Two of these upright plates hold each gearmotor of a small robot car to its lower deck, which is 3 mm acrylic; 160,000 are needed a year. Measured from the deck's underside at the plate's middle, the plate passes up through a slot 12.3 × 3.5 mm, or an edge notch 13 mm wide, and lies against the side of a gearbox 23 mm high that stands on the deck; M3 bolts cross it at heights of 5.75 and 23.25 mm. The deck hangs from its drives, so each pair of plates, 21.8 mm apart between their middles, carries 2.5 N from a wheel whose axle is 20.5 mm along from the bolts and whose middle is 17.4 mm outboard of the outer plate's, plus 0.033 N m of stall torque, and there is room for 33 mm above the underside and 8 mm below it.

The deck pulls down, away from the gearbox, so the plate needs something under the deck. A T does this: a head 16 × 5 mm, with a stem 11.8 mm wide that passes up through the slot with 0.5 mm of play. The head's shoulders overlap the slot by 1.85 mm a side, and their inside corners stay sharp so that they seat flat.

A flat T in 3 mm acrylic can be laser-cut from the decks' offcuts, without a tool. The wheel overhangs, so the outer plate takes 2.5 × 39.2/21.8 = 4.5 N. With all the stall torque its moment is 4.5 × 20.5 + 33 = 125 N mm. On the stem at the lower hole, with a section modulus of about 68 mm³, that gives 1.8 MPa, far below what acrylic bears.

The upper hole is round, 3.5 mm. The lower is a slot 4.4 × 3.2 mm, upright, which takes up errors in the pitch of the gearbox's holes. The stem ends 28.3 mm up, leaving 3.3 mm above the upper hole.

CAD program (CadQuery, mm):

```python
"""T-plate."""

import cadquery as cq

SHEET = 3
DECK_HOLE = 3.2
T_HEAD, T_STEM, T_STEM_L, T_SLOT_L, T_HOLE = (16, 5), 11.8, 28.3, 4.4, 3.5
BOX_W = 23
BOLT_PITCH = 17.5


def make_t_plate():
    """The head's shoulder, which bears under the deck, lies on y = 0."""
    middle = SHEET + BOX_W / 2
    head = (
        cq.Workplane("XY")
        .box(*T_HEAD, SHEET, centered=(True, False, False))
        .translate((0, -T_HEAD[1], 0))
    )
    stem = cq.Workplane("XY").box(T_STEM, T_STEM_L, SHEET, centered=(True, False, False))
    return (
        head.union(stem)
        .edges("|Z")
        .edges("<Y or >Y")
        .fillet(1.5)
        .faces(">Z")
        .workplane(origin=(0, 0, 0))
        .pushPoints([(0, middle - BOLT_PITCH / 2)])
        .slot2D(T_SLOT_L, DECK_HOLE, 90)  # takes up the error in the holes' pitch
        .cutThruAll()
        .pushPoints([(0, middle + BOLT_PITCH / 2)])
        .hole(T_HOLE)
    )


result = make_t_plate()
```
